On top of a pool cleaner's lid, this small cover hides the latch's fixing and gives its screws something to hold in. It lies in a recess 91 x 24.8 mm with 8.4 mm corners; from the recess's centre, two holes 6.9 mm across sit 34 mm to each side and pass through 3.5 mm of lid, with the 2.5 mm thick latch against the underside and 2.9 x 9.5 mm thread-forming screws coming up through it. A finger pulls the latch with 15 N about 32 mm below the lid, in sun and pool water, on 20,000 machines a year.

Everything fixed to this plate comes from below, so its top can stay plain. I make it a shallow shell in ASA, for the sun, injection moulded: 90 x 24 mm, 6.5 mm high, with walls about 2 mm thick and a 2.5 mm radius round the top edge.

Two 6.5 mm bosses pass through the lid's holes and locate the plate. They reach 3.3 mm below its rim where the lid is 3.5 mm thick. That 0.2 mm matters: the screws pull latch and plate together on the lid, not on the bosses.

With 2.5 mm of latch under the head, each screw has about 6.8 mm of thread in its boss. The 2.3 mm pilot stops 1.7 mm under the top surface, so no hole shows. A faint sink mark may, over each boss: its wall is 2.1 mm thick under a 2 mm top, where about 60 % of the top's thickness is the rule. The mould must therefore give the top a fine texture, not a polish. Sides drafted by 3 degrees release from a plain two-part mould.

The model, in build123d:

```python
"""Latch plate. x runs to the robot's left, y to its rear, z up; the centre of the recess's floor lies at (0, BADGE_Y, BADGE_Z), not at the origin."""

import math
from build123d import *

DRAFT = 1
ROOT_R = 0.7
SMALL_PILOT = 2.3
SMALL_BOSS = 6.5
SIDES = (1, -1)  # left, right
BADGE_W, BADGE_L, BADGE_Y, BADGE_Z, BADGE_SCREW_X = 90, 24, -159.5, 258.5, 34


def plane_at(along, at, level, way=1):
    """The plane square to an axis at that level; at gives the other two coordinates, in x, y, z order."""
    origin, normal = list(at), [0, 0, 0]
    origin.insert("XYZ".index(along), level)
    normal["XYZ".index(along)] = way
    return Plane(origin, x_dir=(0, 1, 0) if along == "X" else (1, 0, 0), z_dir=normal)


def lean(height, draft=DRAFT):
    return abs(height) * math.tan(math.radians(draft))


def grown(points, by):
    """A polygon with every side moved outward."""
    turn = math.copysign(1, sum(a[0] * b[1] - b[0] * a[1] for a, b in zip(points, points[1:] + points[:1])))
    out = []
    for a, b, c in zip(points[-1:] + points[:-1], points, points[1:] + points[:1]):
        m, n = (Vector(q[1] - p[1], p[0] - q[0]).normalized() * turn for p, q in ((a, b), (b, c)))
        out.append(tuple(Vector(b) + (m + n) * by / (1 + m.dot(n)))[:2])
    return out


def outline(points, along="Z", level=0, r=0):
    """A flat face square to an axis; r rounds all its corners, or each by its own radius."""
    spots = [plane_at(along, p, level).origin for p in points]
    face = Face(Wire.make_polygon(spots))
    for corner, radius in zip(spots, r if isinstance(r, (list, tuple)) else [r] * len(spots)):
        if radius:
            face = face.fillet_2d(radius, [face.vertices().sort_by_distance(corner)[0]])
    return face


class Prism(BasePartObject):
    """An outline drawn out along an axis from root to tip, narrowing by the draft."""

    def __init__(self, points, root, tip, along="Z", draft=DRAFT, r=0, mode=Mode.ADD):
        first, less = outline(points, along, root, r), lean(tip - root, draft)
        if draft:
            last = outline(grown(list(points), -less), along, tip, [k and max(k - less, 0.1) for k in r] if isinstance(r, (list, tuple)) else r and max(r - less, 0.1))
            solid = Solid.make_loft([first.outer_wire(), last.outer_wire()], ruled=True)
        else:
            solid = Solid.extrude(first, plane_at(along, (0, 0), tip - root).origin)
        super().__init__(solid, mode=mode)


class Rib(Prism):
    """A drafted block between two values of each coordinate; those along its axis are root and tip."""

    def __init__(self, x, y, z, along="Z", draft=DRAFT, r=0, mode=Mode.ADD):
        spans = [x, y, z]
        root, tip = spans.pop("XYZ".index(along))
        (u0, u1), (v0, v1) = map(sorted, spans)
        super().__init__([(u0, v0), (u1, v0), (u1, v1), (u0, v1)], root, tip, along, draft, r, mode)


class Boss(BasePartObject):
    """Round bosses or holes along an axis, d across at the root, narrowing by the draft; at: one place or a list."""

    def __init__(self, at, d, root, tip, along="Z", draft=DRAFT, mode=Mode.ADD):
        planes = [plane_at(along, spot, root, math.copysign(1, tip - root)) for spot in (at if isinstance(at, list) else [at])]
        height = abs(tip - root)
        solids = [Solid.make_cone(d / 2, d / 2 - lean(height, draft), height, p) if draft else Solid.make_cylinder(d / 2, height, p) for p in planes]
        super().__init__(Part(solids), mode=mode)


def corners(shape, x=None, y=None, z=None, longer=0, way=1):
    """The edges, with their middles inside the spans given, at which two faces meet in a sharp inside corner; way -1: in an outside one."""
    sides, sharp = {}, ShapeList()
    for face in shape.faces():
        for edge in face.edges():
            sides.setdefault(edge, []).append(face)
    for edge, faces in sides.items():
        middle = edge @ 0.5 if len(faces) == 2 and edge.length > longer else None
        if middle is not None and all(not ends or ends[0] <= at <= ends[1] for ends, at in zip((x, y, z), middle)):
            m, n = (face.normal_at(middle) for face in faces)
            if way * n.cross(m).dot(edge % 0.5) > 0.5:
                sharp.append(edge)
    return sharp


def both(at):
    """A place on the left, and its twin on the right."""
    return [(side * at[0], at[1]) for side in SIDES]


def span(middle, half):
    return middle - half, middle + half


with BuildPart() as plate:
    Rib(span(0, BADGE_W / 2), span(BADGE_Y, BADGE_L / 2), (BADGE_Z, BADGE_Z + 6.5), draft=3, r=8)
    fillet(plate.edges().group_by(Axis.Z)[-1], 2.5)
    Rib(span(0, BADGE_W / 2 - 2), span(BADGE_Y, BADGE_L / 2 - 2), (BADGE_Z - 0.1, BADGE_Z + 4.5), draft=3, r=6, mode=Mode.SUBTRACT)
    fillet(corners(plate), 1)
    Boss(both((BADGE_SCREW_X, BADGE_Y)), SMALL_BOSS, BADGE_Z + 5, BADGE_Z - 3.3)
    fillet(corners(plate), ROOT_R)
    Boss(both((BADGE_SCREW_X, BADGE_Y)), SMALL_PILOT, BADGE_Z - 4, BADGE_Z + 4.8, draft=0, mode=Mode.SUBTRACT)

result = plate.part
```
